When power fails, a fitter cranks a robot joint by hand from its output side. This shaft takes the crank's turning to the gear's input hub. Heights are in mm from the face where it meets the hub.

- Hub: an 8 mm shoulder screw, M6 with 11 of thread, ties it on at the centre. A 4 mm pin stands 4 out of the hub, 14 off centre. The hub must be free to shift 0.5 in any direction.
- Bearings: two 6805 (25 bore) from 9.5 to 23.5, then a loose 2 mm spacer of 22.1 bore and a DIN 471 22 x 1.2 circlip.
- A circlip in the 37 bore round the bearings, 28.2 inside its lugs, lies from 7 to 8.5.
- Seal: 22 mm lip seal from 27.5 to 34.5, pushed on from the crank end.
- Crank: 17 diameter from 35 to 45.5, two M5 holes 9 apart.

The crank gives 10 N m. In service the shaft runs at 3,500 rpm. Quantity: 2,000 a year.

The sizes step down toward the crank, so bearings, spacer, circlip and seal all go on from that end. It is turned from tempered 42CrMo4 bar. The seal track is hardened, then ground with the bearing journal.

At the hub a 34 mm flange gives room for the pin's slot: 4.05 mm wide, 4.5 deep, and open outward. It lets the pin come in to 13.5 mm from the centre, so the hub can shift its 0.5 mm while the pin still drives. At 10 N m the pin pushes on the slot's side with 10 / 0.014 = 714 N.

A 27.5 mm shoulder passes inside the bore's circlip with 0.35 mm a side and stops the bearings. The journal ends 0.3 mm short of their far face, so the spacer presses on the bearing and not on the shaft.

A cone, 1.2 by 2.1 mm, opens the seal's lip. The M5 threads are 8 mm deep.

The model, in FreeCAD:

```python
"""Input shaft. The face that meets the hub lies at Z = 47, and Z rises toward the crank."""

import math
import FreeCAD as App
import Part
from FreeCAD import Vector

EDGE = 0.5  # chamfer on outside edges and lead-ins
SEAM = 0.3  # chamfer at seams and small edges
PITCH = {4: 0.7, 5: 0.8, 6: 1, 8: 1.25, 14: 2}  # ISO 261 coarse threads
MOUTH = 0.2  # countersink of a hole, a side
SLIP = 0.1  # play of a loose ring on its shaft or in its bore
SHAFT_SEAL = (22, 32, 7)  # DIN 3760
SHAFT_BEARING, SHAFT_BEARING_COUNT = (25, 37, 7), 2  # 6805, side by side
SHAFT_BEARING_Z = 56.5
SHAFT_BEARING_TOP_Z = SHAFT_BEARING_Z + SHAFT_BEARING_COUNT * SHAFT_BEARING[2]
SHAFT_CLIP = (21, 1.3, 1.2, 4.2, 2.8, 2, 3.6)  # DIN 471 22 x 1.2
SPACER = (SHAFT_SEAL[0] + SLIP, 28, 2)  # inside, outside, thickness
FLOAT = 0.5  # the hub can shift so far on the shaft
LUG_H = 4
LUG_PLAY = 0.05
SLOT_DEPTH = LUG_H + 0.5
HUB_SCREW = (8, 10, 6, 11)  # ISO 7379: shoulder, its length, thread, its length
WEB_Z = 37
SHAFT_Z = WEB_Z + HUB_SCREW[1]
PIN_D = 4
PIN_R = 14
SHAFT_FLANGE_D, SHAFT_FLANGE_Z = 34, 53
SHAFT_TAP_DEPTH, SHAFT_DRILL_DEPTH = 13, 16  # for the hub screw
SHOULDER_D = 27.5
SHAFT_LEAD = (1.2, 2.1)  # ISO 6194: the cone that opens the seal's lip, radial and axial size
TIP_D, TIP_Z = 17, (82, 92.5)
TIP_HOLES, TIP_M, TIP_TAP_DEPTH, TIP_DRILL_DEPTH = 9, 5, 8, 10.5
CENTRE_D = 2
JOURNAL_D = SHAFT_BEARING[0] + 0.01  # k6
SHAFT_CLIP_Z = SHAFT_BEARING_TOP_Z + SPACER[2]

JOURNAL_END_Z = SHAFT_BEARING_TOP_Z - SEAM
SHAFT_OUTSIDE = [
    (0, SHAFT_Z), (SHAFT_FLANGE_D / 2, SHAFT_Z, SEAM), (SHAFT_FLANGE_D / 2, SHAFT_FLANGE_Z, SEAM), (SHOULDER_D / 2, SHAFT_FLANGE_Z), (SHOULDER_D / 2, SHAFT_BEARING_Z),
    (JOURNAL_D / 2, SHAFT_BEARING_Z), (JOURNAL_D / 2, JOURNAL_END_Z, EDGE), (SHAFT_SEAL[0] / 2, JOURNAL_END_Z), (SHAFT_SEAL[0] / 2, TIP_Z[0] - SHAFT_LEAD[1]),
    (SHAFT_SEAL[0] / 2 - SHAFT_LEAD[0], TIP_Z[0]), (TIP_D / 2, TIP_Z[0]), (TIP_D / 2, TIP_Z[1], SEAM)]


def polar(radius, angle):
    return radius * math.cos(math.radians(angle)), radius * math.sin(math.radians(angle))


def broken(corners):
    """The corners of a closed outline, with its chamfers cut."""
    points = []
    for before, (r, z, *size), after in zip(corners[-1:] + corners[:-1], corners, corners[1:] + corners[:1]):
        if size:
            for other in (before, after):
                part = size[0] / math.dist((r, z), other[:2])
                points.append((r + (other[0] - r) * part, z + (other[1] - z) * part))
        else:
            points.append((r, z))
    return points


def turned(corners):
    """A half section with its chamfers, revolved about Z."""
    points = [Vector(r, 0, z) for r, z in broken(corners)]
    face = Part.Face(Part.makePolygon(points + points[:1]))
    return face.revolve(Vector(0, 0, 0), Vector(0, 0, 1), 360)


def bore(d, mouth_z, end_z, point):
    """A countersunk hole; point: the diameter and depth of its tap drill."""
    way = math.copysign(1, end_z - mouth_z)
    floor = mouth_z + way * point[1]
    cone = point[0] / 2 / math.tan(math.radians(59))
    return turned([
        (0, mouth_z), (d / 2 + MOUTH, mouth_z), (d / 2, mouth_z + way * MOUTH), (d / 2, end_z),
        (point[0] / 2, end_z), (point[0] / 2, floor), (0, floor + way * cone)])


def drill(hole, circle, count, start=0):
    """An even ring of holes."""
    return [hole.translated(Vector(*polar(circle / 2, start + k * 360 / count), 0)) for k in range(count)]


centre = [(CENTRE_D / 2, TIP_Z[1]), (0, TIP_Z[1] - CENTRE_D / 2 * math.sqrt(3))]
shaft = turned(SHAFT_OUTSIDE + centre)
tip_root = [
    e for e in shaft.Edges
    if isinstance(e.Curve, Part.Circle) and abs(e.Curve.Radius - TIP_D / 2) < 1e-4 and abs(e.Curve.Center.z - TIP_Z[0]) < 1e-4]
shaft = shaft.makeFillet(EDGE, tip_root)

groove = Part.makeCylinder((SHAFT_SEAL[0] + 1) / 2, SHAFT_CLIP[1], Vector(0, 0, SHAFT_CLIP_Z))
groove = groove.cut(Part.makeCylinder(SHAFT_CLIP[0] / 2, SHAFT_CLIP[1], Vector(0, 0, SHAFT_CLIP_Z)))
shaft = shaft.cut(groove)

thread = HUB_SCREW[2]
shaft = shaft.cut(bore(thread, SHAFT_Z, SHAFT_Z + SHAFT_TAP_DEPTH, (thread - PITCH[thread], SHAFT_DRILL_DEPTH)))

# for the drive pin
slot_r = (PIN_D + LUG_PLAY) / 2
slot_in, slot_out = PIN_R - FLOAT, SHAFT_FLANGE_D / 2 + PIN_D
a = Vector(slot_out, slot_r, SHAFT_Z)
b = Vector(slot_in, slot_r, SHAFT_Z)
c = Vector(slot_in, -slot_r, SHAFT_Z)
d = Vector(slot_out, -slot_r, SHAFT_Z)
slot = Part.Wire([
    Part.LineSegment(a, b).toShape(),
    Part.Arc(b, Vector(slot_in - slot_r, 0, SHAFT_Z), c).toShape(),
    Part.LineSegment(c, d).toShape(),
    Part.LineSegment(d, a).toShape()])
shaft = shaft.cut(Part.Face(slot).extrude(Vector(0, 0, SLOT_DEPTH)))

tip_hole = bore(TIP_M, TIP_Z[1], TIP_Z[1] - TIP_TAP_DEPTH, (TIP_M - PITCH[TIP_M], TIP_DRILL_DEPTH))
for hole in drill(tip_hole, TIP_HOLES, 2):
    shaft = shaft.cut(hole)

result = shaft
Part.show(result)
```
